- Fixed half of a bench vise: carries fixed jaw, anvil and guide. 4,000 a year.
- Datum: gripping face x = 0 (over the bench edge, positive backwards), bench z = 0, middle y = 0.
- Bench: M10 bolts at x = 47, y = ±40.
- Jaw plate: 125 wide, z = 96 to 112, back at x = 9; M5 screws at y = ±37.5, z = 104, reaching 7.7 mm in.
- Sliding jaw: 43.8 mm square slide, underside z = 22. At 125 mm opening its tail is at x = 42. Raised bands along its upper sides guide it; with the jaws shut, their run-outs stand 45 mm wide at x = 3.
- Nut on the guide's floor: spigot 17.8 x 8 mm at x = 48; M8 x 20 socket screw from below at x = 68, 9.5 mm into the nut.
- Loads: 12 kN on the plate, tipping the slide with 756 N·m; 13.3 kN forward on the spigot.
- Anvil flat at least 55 x 65 mm, lightly hammered.
- Long work hangs past the outer 25 mm of each jaw end.
- Indoors, filings and oil.

Jaw, foot, anvil and guide in one piece call for a sand casting. Grey iron, painted, parts on the middle plane with 1° of draft.

The guide is a cored tunnel, broached 44 mm square right through for 0.2 mm play, with 6 mm side walls. A shelf carries its floor forward to x = -39. The nose is relieved 0.5 mm, so the slide bears from x = -29: 756 N·m / 71 mm = 10.6 kN at full opening. That puts about 100 MPa in the shelf's root, so cored scoops round out its corners with the walls. The tunnel's mouth is eased 1.5 mm to x = 16.5, so the slide bears behind the roof's thin lip.

The foot is a 108 mm round, cut flat in front, with its sole starting at x = 1. Work hangs past it over the outer 28 mm of each jaw end. An 18 mm hole takes the spigot. The M8 counterbore leaves 10.5 mm of floor. The plate stands on a milled ledge that takes downward blows. The anvil is milled to about 64 x 75 mm.

The part in FreeCAD (millimetres):

```python
"""Body."""

import math

import FreeCAD as App
import Part
from FreeCAD import Vector

JAW_W = 125
JAW_TOP = 112
DRAFT, STOCK, FILLET, EDGE = 1, 2, 3, 1.2
OVERSIZE = 400  # of blanks and cutters that are trimmed afterwards
PLATE_T, PLATE_H = 9, 16
STEP_Z, PLATE_Z = JAW_TOP - PLATE_H, JAW_TOP - PLATE_H / 2
PLATE_SCREWS = (-37.5, 37.5)
M5 = 5
M5_CORE = 4.2
M5_TAPPED, M5_DRILLED = 9.5, 10.8
TUNNEL_W = 44
TUNNEL_H = 44
TUNNEL_R = 1
FLOOR_Z = 22
HOUSING_W, HOUSING_BACK = 56, 77
HOUSING_FRONT = -3  # foot and walls end in one flat at the shelf's root; long work hangs beside it, past the foot's round
SOLE_X = 1  # the foot's front is bevelled back to here, so that it stands wholly on a bench that ends under the gripping face
FOOT_D, FOOT_X, FOOT_T, FOOT_CORNER = 108, 42.5, 12.5, 8
BENCH_HOLE, BENCH_X, BENCH_Y = 11, 47, 40  # for M10 bench bolts, ISO 273 medium
BENCH_HOLES = [(BENCH_X, -BENCH_Y), (BENCH_X, BENCH_Y)]
ANVIL_X, ANVIL_L, ANVIL_W, ANVIL_T, ANVIL_TOP = 86.5, 65, 76, 13, 87
BAR_H = 26
BAR_Z = 98
FIXED_BAR = (3, 20)
FIXED_FRONT = [(13, 70), (0, 44), (-6, -6)]  # arcs run through three points (x, z)
FIXED_THROAT = [(9, 87), (14, 79), (13, 70)]
FIXED_BACK = [(52, 81), (37, 98), (19, 109)]
FIXED_FLANK = [(17, -57), (35, -42), (48, -27)]  # seen from above (x, y)
FIXED_UNDER = [(-27, 78), (-42, 85), (-58, 88)]  # seen from the front (y, z)
KNEE_Z, KNEE_TOP = 44, (102, 81)
RIB_PATH, RIB_W, RIB_H, RIB_R = [(4, 6), (6.5, 36), (21.5, 64.5)], 17, 10, 6.5
BRACE, BRACE_H = [(63, -8), (110, -8), (110, 84), (88, 84), (63, 47)], 2.5
SHELF_X, SHELF_W, SHELF_NOSE_Z, SHELF_NOSE_R, SHELF_ROOT_R = -39, 41, 9, 13, 5
SHELF_ROOT_Z, SHELF_BELLY_R = 0.5, 7  # the underside
BEARING_X, NOSE_RELIEF = -29, 0.5  # the nose is relieved, so that the slide bears nearer the shelf's root
SCOOP_Z, SCOOP_L, SCOOP_R = 29, 32, 8  # the blend of shelf and tunnel walls
MOUTH_X, MOUTH_Z, MOUTH_RELIEF, MOUTH_R = 16.5, 51, 1.5, 3  # the bands bear behind the roof's thin lip, and their run-outs pass free
NUT_X = 10
NUT_BOLT_AT = 58
SPIGOT_AT = 38
SPIGOT_HOLE = 18
M8_CLEAR = 9
M8_CBORE = 15
M8_SEAT_Z = 11.5


def within(shape, low, high):
    """The edges of a shape that have their centres in a box."""
    box = App.BoundBox(*low, *high)
    return [edge for edge in shape.Edges if box.isInside(edge.CenterOfMass)]


def nearest(shapes, point):
    """The edge or face with its centre nearest to a point."""
    return min(shapes, key=lambda shape: (shape.CenterOfMass - Vector(*point)).Length)


def level_edges(shape, y):
    """The edges of a shape that lie at one level of y."""
    return [edge for edge in shape.Edges if abs(edge.CenterOfMass.y - y) < 1e-3]


def capped(sides, *levels):
    """The solid inside a ring of side faces, closed with flat ends at two levels of y."""
    ends = []
    for y in levels:
        rim = [edge for side_face in sides for edge in level_edges(side_face, y)]
        ends.append(Part.Face(Part.Wire(Part.sortEdges(rim)[0])))
    skin = Part.Compound(sides + ends)
    skin.sewShape()
    return Part.Solid(skin)


def tapered(corners, y, depth, taper):
    """A prism that narrows towards -y, its outline anticlockwise through corners (x, z, radius)."""
    inset = depth * math.tan(math.radians(taper))
    out = Vector(0, -depth, 0)
    posts, sides = [], []
    for i, (x, z, radius) in enumerate(corners):
        before, after = corners[i - 1], corners[(i + 1) % len(corners)]
        along = Vector(x - before[0], 0, z - before[1]).normalize()
        onward = Vector(after[0] - x, 0, after[1] - z).normalize()
        normals = [Vector(-d.z, 0, d.x) for d in (along, onward)]
        mitre = (normals[0] + normals[1]) * (1 / (1 + normals[0].dot(normals[1])))
        corner = Vector(x, y, z)
        if radius:
            centre = corner + mitre * radius
            pair = [(centre - n * radius, centre - n * (radius - inset) + out) for n in normals]
            turn = math.degrees(along.getAngle(onward))
            sides.append(Part.makeLine(*pair[0]).revolve(centre, Vector(0, -1, 0), turn))
        else:
            pair = [(corner, corner + mitre * inset + out)]
        posts.append(pair)
    for i, pair in enumerate(posts):
        (a, b), (c, d) = posts[i - 1][-1], pair[0]
        sides.append(Part.Face(Part.makePolygon([a, c, d, b, a])))
    return capped(sides, y, y - depth)


def drafted(corners, width, edge=0):
    """The near half of a cast feature: its side outline, drawn out from the parting with draft."""
    half = tapered(corners, 0, width / 2, DRAFT)
    return half.makeFillet(edge, level_edges(half, -width / 2)) if edge else half


def rounded(x, z, length, height, radius):
    """The corners of a rounded rectangle on the parting, centred on (x, z)."""
    return [
        (x - length / 2, z - height / 2, radius),
        (x + length / 2, z - height / 2, radius),
        (x + length / 2, z + height / 2, radius),
        (x - length / 2, z + height / 2, radius),
    ]


def behind(origin, normal):
    """A cutter for all that lies behind a plane."""
    block = Part.makeBox(OVERSIZE, OVERSIZE, OVERSIZE, Vector(-OVERSIZE / 2, -OVERSIZE / 2, -OVERSIZE))
    block.Placement = App.Placement(Vector(*origin), App.Rotation(Vector(0, 0, 1), Vector(*normal)))
    return block


def arc_face(arc, corners):
    """A flat face bounded by an arc through three points and a line back through corners."""
    back = Part.makePolygon([arc[2]] + corners + [arc[0]])
    return Part.Face(Part.Wire([Part.Arc(*arc).toShape()] + back.Edges))


def flank():
    """The near side of a casting, oversize: a flat wall and the cheek that spreads from it to the jaw's width."""
    under = arc_face(
        [Vector(-JAW_W, y, z) for y, z in FIXED_UNDER],
        [
            Vector(-JAW_W, FIXED_UNDER[2][0], JAW_TOP),
            Vector(-JAW_W, 0, JAW_TOP),
            Vector(-JAW_W, 0, FIXED_UNDER[0][1]),
        ],
    ).extrude(Vector(2 * JAW_W, 0, 0))
    wall = Part.makeBox(
        OVERSIZE, HOUSING_W / 2, OVERSIZE, Vector(-OVERSIZE / 2, -HOUSING_W / 2, JAW_TOP - OVERSIZE)
    )
    cheek = arc_face(
        [Vector(x, y, 0) for x, y in FIXED_FLANK],
        [Vector(FIXED_FLANK[2][0], 0, 0), Vector(0, 0, 0), Vector(0, FIXED_FLANK[0][1], 0)],
    ).extrude(Vector(0, 0, JAW_TOP))
    body = cheek.common(under).fuse(wall).removeSplitter()
    return body.makeFillet(
        FILLET, within(body, (1, -HOUSING_W / 2 - 0.1, 0), (60, -HOUSING_W / 2 + 0.1, JAW_TOP - 1))
    )


def arc_cone(arc, taper):
    """The cone that an arc of the side outline is drawn out to; it widens with the taper."""
    circle = Part.Circle(*[Vector(x, 0, z) for x, z in arc])
    depth = JAW_W / 2
    end = circle.Radius + depth * math.tan(math.radians(taper))
    return Part.makeCone(circle.Radius, end, depth, circle.Center, Vector(0, -1, 0))


def side():
    """The casting's side outline, drafted in three parts that meet in its inner corners."""
    bottom, top = FIXED_FRONT[2][1], FIXED_BACK[2][1]
    housing = drafted(
        [(-20, bottom, 0), (HOUSING_BACK, bottom, 0), (HOUSING_BACK, 75, 0), (-20, 91.5, 0)], JAW_W
    ).common(arc_cone(FIXED_FRONT, -DRAFT))
    throat_x = FIXED_THROAT[0][0]
    head = (
        drafted([(throat_x, 73.6, 0), (30, 40, 0), (75, 69, 0), (75, top, 0), (throat_x, top, 0)], JAW_W)
        .common(arc_cone(FIXED_BACK, -DRAFT))
        .cut(arc_cone(FIXED_THROAT, DRAFT))
    )
    knee = drafted(
        [
            (2 * HOUSING_BACK - KNEE_TOP[0], 2 * KNEE_Z - KNEE_TOP[1], 0),
            (KNEE_TOP[0], KNEE_TOP[1], 0),
            (40, KNEE_TOP[1], 0),
        ],
        JAW_W,
    )
    return housing.fuse(head).fuse(knee).removeSplitter()


def round_rib(y):
    """The rib along its arc, with round ends, drawn out from the wall with draft."""
    start, middle, end = [Vector(x, y, z) for x, z in RIB_PATH]
    centre = Part.Circle(start, middle, end).Center
    sweep = math.degrees((start - centre).getAngle(end - centre))
    out = Vector(0, -RIB_H, 0)
    tip = RIB_W / 2 - RIB_H * math.tan(math.radians(DRAFT))
    at_start, at_end = (start - centre).normalize(), (end - centre).normalize()
    outer = Part.makeLine(start + at_start * (RIB_W / 2), start + at_start * tip + out)
    inner = Part.makeLine(start - at_start * (RIB_W / 2), start - at_start * tip + out)
    last = Part.makeLine(end + at_end * (RIB_W / 2), end + at_end * tip + out)
    sides = [
        outer.revolve(centre, Vector(0, 1, 0), sweep),
        inner.revolve(centre, Vector(0, 1, 0), sweep),
        outer.revolve(start, Vector(0, -1, 0), 180),
        last.revolve(end, Vector(0, 1, 0), 180),
    ]
    return capped(sides, y, y - RIB_H)


def plate_seat():
    """The step for a jaw plate with its two tapped holes."""
    seat = [Part.makeBox(2 * PLATE_T, JAW_W + 2, 2 * PLATE_H, Vector(-PLATE_T, -JAW_W / 2 - 1, STEP_Z))]
    for diameter, depth in ((M5, M5_TAPPED), (M5_CORE, M5_DRILLED)):
        for y in PLATE_SCREWS:
            seat.append(Part.makeCylinder(diameter / 2, depth, Vector(PLATE_T, y, PLATE_Z), Vector(1, 0, 0)))
    return seat


def body_casting():
    lean = math.cos(math.radians(DRAFT)), math.sin(math.radians(DRAFT))
    wall_y = -HOUSING_W / 2
    body = flank()

    # Round rib in front, flat brace behind
    body = body.fuse(round_rib(wall_y))
    body = body.makeFillet(FILLET, within(body, (-20, wall_y - 0.1, -10), (40, wall_y + 0.1, 74)))
    rib_y = wall_y - RIB_H
    body = body.makeFillet(RIB_R, within(body, (-20, rib_y - 0.1, -10), (40, rib_y + 0.1, 80)))
    brace = tapered([(x, z, 0) for x, z in BRACE], wall_y, BRACE_H, 45)
    body = body.fuse(brace).common(side())
    cheek_edges = within(
        nearest(body.Faces, (37, -20, 96)),
        (FIXED_BAR[1] + 8, -60, 0),
        (FIXED_BACK[0][0], wall_y + 1, JAW_TOP),
    )
    brace_y = wall_y - BRACE_H
    brace_edges = within(body, (75, brace_y - 0.1, 10), (78, brace_y + 0.1, 30)) + within(
        body, (85, brace_y - 0.1, 55), (93, brace_y + 0.1, 70)
    )
    body = body.makeFillet(EDGE, cheek_edges + brace_edges)

    # Round foot, flat and bevelled in front where the bench ends
    foot = rounded(FOOT_X, 0, FOOT_D + 10, 2 * FOOT_T, 0)
    body = body.fuse(drafted(foot, JAW_W)).removeSplitter()
    body = body.makeFillet(2.5, within(body, (-10, -50, FOOT_T - 1.5), (90, -0.01, FOOT_T + 0.1)))
    plan = Part.makeCylinder(
        FOOT_D / 2, 2 * FOOT_T + KNEE_Z, Vector(FOOT_X, 0, KNEE_Z), Vector(0, 0, -1)
    ).cut(behind((HOUSING_FRONT, 0, 0), (lean[0], lean[1], 0)))
    plan = plan.makeFillet(FOOT_CORNER, [min(plan.Edges, key=lambda edge: edge.CenterOfMass.y)])
    rim = Part.makeBox(
        OVERSIZE, OVERSIZE, 2 * FOOT_T + KNEE_Z, Vector(-OVERSIZE / 2, -OVERSIZE / 2, -2 * FOOT_T)
    ).cut(plan)
    body = body.cut(rim)
    body = body.makeFillet(1.5, [nearest(body.Edges, (55, -39, FOOT_T - 0.7))])
    body = body.cut(behind((SOLE_X, 0, 0), (lean[0], lean[1], 1)))

    # Anvil, jaw and shelf
    anvil_z = ANVIL_TOP + STOCK - (ANVIL_T + STOCK) / 2
    anvil = rounded(ANVIL_X, anvil_z, ANVIL_L, ANVIL_T + STOCK, FILLET)
    body = body.fuse(drafted(anvil, ANVIL_W, 2.5)).removeSplitter()
    body = body.makeFillet(2, within(body, (53.9, brace_y - 0.5, 73.9), (100, -0.01, 82)))
    start, end = FIXED_BAR
    bar = rounded((start + end) / 2, BAR_Z, end - start, BAR_H, 2.2)
    body = body.fuse(drafted(bar, JAW_W, 1)).removeSplitter()
    body = body.makeFillet(1, within(body, (end - 1.5, -57, STEP_Z), (end + 0.1, -0.01, 108.6)))
    root, top = SOLE_X + 2, FLOOR_Z + 2 * STOCK
    shelf = [
        (SHELF_X, top, 0),
        (SHELF_X, SHELF_NOSE_Z, SHELF_NOSE_R),
        (root, SHELF_ROOT_Z, 0),
        (root, top, 0),
    ]
    belly = drafted(shelf, SHELF_W)
    lowest = min(level_edges(belly, -SHELF_W / 2), key=lambda edge: edge.CenterOfMass.z)
    belly = belly.makeFillet(SHELF_BELLY_R, [lowest])
    body = body.fuse(belly).removeSplitter()
    body = body.makeFillet(
        SHELF_ROOT_R, within(body, (HOUSING_FRONT - 0.1, -SHELF_W / 2 - 0.5, 0), (SOLE_X, -0.01, top + 1))
    )
    return body.fuse(body.mirror(Vector(0, 0, 0), Vector(0, 1, 0))).removeSplitter()


def scoop(y):
    """A cored hollow that rounds out the corner where the shelf meets the tunnel's wall."""
    arc = [Vector(-SCOOP_L / 2, 0, 0), Vector(0, SCOOP_R, 0), Vector(SCOOP_L / 2, 0, 0)]
    hollow = arc_face(arc, []).revolve(Vector(0, 0, 0), Vector(1, 0, 0), 360)
    hollow.translate(Vector(HOUSING_FRONT, y, SCOOP_Z))
    return hollow


def mouth():
    """The cored easing of the tunnel's mouth, round the slide's top and bands."""
    top = FLOOR_Z + TUNNEL_H + MOUTH_RELIEF
    outline = rounded(
        (HOUSING_FRONT + MOUTH_X) / 2, (MOUTH_Z + top) / 2, MOUTH_X - HOUSING_FRONT, top - MOUTH_Z, MOUTH_R + 1
    )
    half = drafted(outline, TUNNEL_W + 2 * MOUTH_RELIEF, MOUTH_R)
    return [half, half.mirror(Vector(0, 0, 0), Vector(0, 1, 0))]


anvil_stock = Part.makeBox(
    ANVIL_L + 1,
    ANVIL_W + 1,
    2 * STOCK,
    Vector(ANVIL_X - (ANVIL_L + 1) / 2, -(ANVIL_W + 1) / 2, ANVIL_TOP),
)
tunnel = Part.makeBox(2 * OVERSIZE, TUNNEL_W, TUNNEL_H, Vector(-OVERSIZE, -TUNNEL_W / 2, FLOOR_Z))
tunnel = tunnel.makeFillet(TUNNEL_R, [edge for edge in tunnel.Edges if abs(edge.CenterOfMass.x) < 1])
nose_relief = Part.makeBox(
    -SHELF_X, HOUSING_W, 2 * STOCK, Vector(BEARING_X + SHELF_X, -HOUSING_W / 2, FLOOR_Z - NOSE_RELIEF)
)
bench_holes = [Part.makeCylinder(BENCH_HOLE / 2, FOOT_T + FILLET, Vector(x, y, 0)) for x, y in BENCH_HOLES]
# the nut's bolt
bolt_at = Vector(NUT_X + NUT_BOLT_AT, 0, 0)
bolt_hole = [
    Part.makeCylinder(M8_CBORE / 2, M8_SEAT_Z, bolt_at),
    Part.makeCylinder(M8_CLEAR / 2, FLOOR_Z, bolt_at),
]
# the nut's spigot
spigot_hole = Part.makeCylinder(SPIGOT_HOLE / 2, FLOOR_Z, Vector(NUT_X + SPIGOT_AT, 0, 0))

body = body_casting()
for cutter in [
    behind((0, 0, 0), (0, 0, 1)),
    anvil_stock,
    tunnel,
    scoop(-SHELF_W / 2),
    scoop(SHELF_W / 2),
    *mouth(),
    nose_relief,
    *plate_seat(),
    *bench_holes,
    *bolt_hole,
    spigot_hole,
]:
    body = body.cut(cutter)

result = body
Part.show(result)
```
